**Bottom of a benchtop centrifuge, 3,000 a year**

- It closes the housing, carries the motor and steadies the machine. Origin: rotor axis, y toward the back.
- A 1 g mismatch between plates pulls round with about 4 N at 2,500 rpm. The machine must not walk. Everything else weighs 1.9 kg; the limit is 5 kg.
- Room inside the housing's skirt: 257 mm wide, 320 mm long, narrowing toward the front.
- Housing: six M3 inserts on radius 92, at 30, 90, 150 degrees and so on.
- Motor: six rubber mounts with M4 studs on radius 26, from 0 degrees. Its four screws at (±10, ±10), heads 5.6 mm, are driven from below.
- Rubber feet with M4 screws at (±56, -130) and (±82, 96).
- Control board on M3 standoffs at (±65.5, -153.5) and (±65.5, -111.5). It needs air from below at its front edge.
- A 12 mm boss at (10, -124.5) and an 8.7 mm drain spout at (-12, -124.5) reach into or through this part.

Weight is wanted here anyway, so one flat plate serves as chassis and ballast. I make it from 4 mm mild steel: about 67,000 mm² x 4 x 0.00785 g = 2.1 kg. The machine then weighs 4.0 kg, or 39 N against the 4 N that tries to move it. A 2 mm plate would take 1 kg off that.

The laser cuts the outline and the openings, so no press tool is needed, and zinc plating protects the steel. The outline is 254 x 317 mm and follows the skirt.

- The feet screw into M4 threads in the plate itself, which leaves no nuts under the board.
- Standoffs are pressed into 4.2 mm holes.
- Four 7 mm holes pass the heads of the motor's screws and the driver.
- Two 15 mm holes leave at least 1.5 mm round the boss and the spout.
- Seven slots of 14 x 5 mm let air in before the board.

The part in build123d (millimetres):

```python
"""Base."""

from math import cos, radians, sin
from build123d import *

RIBS = [
    (0, -186, 0, -137, 93, 23, 0.42), (32, -184, 30, -136, 93, 23, 0.41),
    (63, -175, 58, -131.5, 93, 22, 0.39), (85, -155, 79, -113, 93, 21, 0.41),
    (103.5, -117, 96, -83, 94, 19, 0.45), (119, -73, 110.5, -52, 98, 17, 0.47),
    (129, -28, 120.5, -19, 103, 16, 0.47), (131.5, 13, 124, 15, 107, 16, 0.48),
    (127.5, 50, 123, 49, 110, 18, 0.52), (120.5, 83, 117, 82, 111, 23, 0.59),
    (105, 115, 102, 113, 111, 30, 0.69), (78, 138, 76, 135, 111, 36, 0.8),
    (41, 145.5, 40, 142, 111, 39, 0.86), (0, 147, 0, 143, 111, 40, 0.88)]
LEGS = [(92 * cos(radians(a)), 92 * sin(radians(a))) for a in range(30, 360, 60)]
DRAIN_AT = (-12, -124.5)
CAM_AT = (10, -124.5)
BASE_T = 4
FEET = [(-56, -130), (56, -130), (-82, 96), (82, 96)]
BOARD_POSTS = [(x, y) for x in (-65.5, 65.5) for y in (-153.5, -111.5)]
VENTS = [(x, -165) for x in range(-36, 37, 12)]
MOUNT_R = 26
MOUNT_HOLE = 4.5
MOUNTS = [(MOUNT_R * cos(radians(a)), MOUNT_R * sin(radians(a))) for a in range(0, 360, 60)]
MOTOR_SCREWS = [(x, y) for x in (-10, 10) for y in (-10, 10)]


def base_flat():
    """The base as the laser leaves it."""
    edge = [(0.966 * x, 0.956 * y) for x, y, *_ in RIBS[:-1]]
    with BuildSketch() as flat:
        with BuildLine():
            for k in range(0, len(edge) - 1, 2):
                ThreePointArc(edge[k:k + 3])
            mirror(about=Plane.YZ)
            Line(edge[-1], (-edge[-1][0], edge[-1][1]))
        make_face()
        with Locations(LEGS):
            Circle(2, mode=Mode.SUBTRACT)
        with Locations(MOUNTS):
            Circle(MOUNT_HOLE / 2, mode=Mode.SUBTRACT)
        with Locations(MOTOR_SCREWS):  # for the driver
            Circle(3.5, mode=Mode.SUBTRACT)
        with Locations(CAM_AT, DRAIN_AT):
            Circle(7.5, mode=Mode.SUBTRACT)
        with Locations(VENTS):
            SlotOverall(14, 5, rotation=90, mode=Mode.SUBTRACT)
    return flat.sketch


with BuildPart() as base:
    extrude(base_flat(), BASE_T, dir=(0, 0, 1))
    with Locations(FEET):
        Hole(2)
    with Locations(BOARD_POSTS):
        Hole(2.1)

result = base.part
```
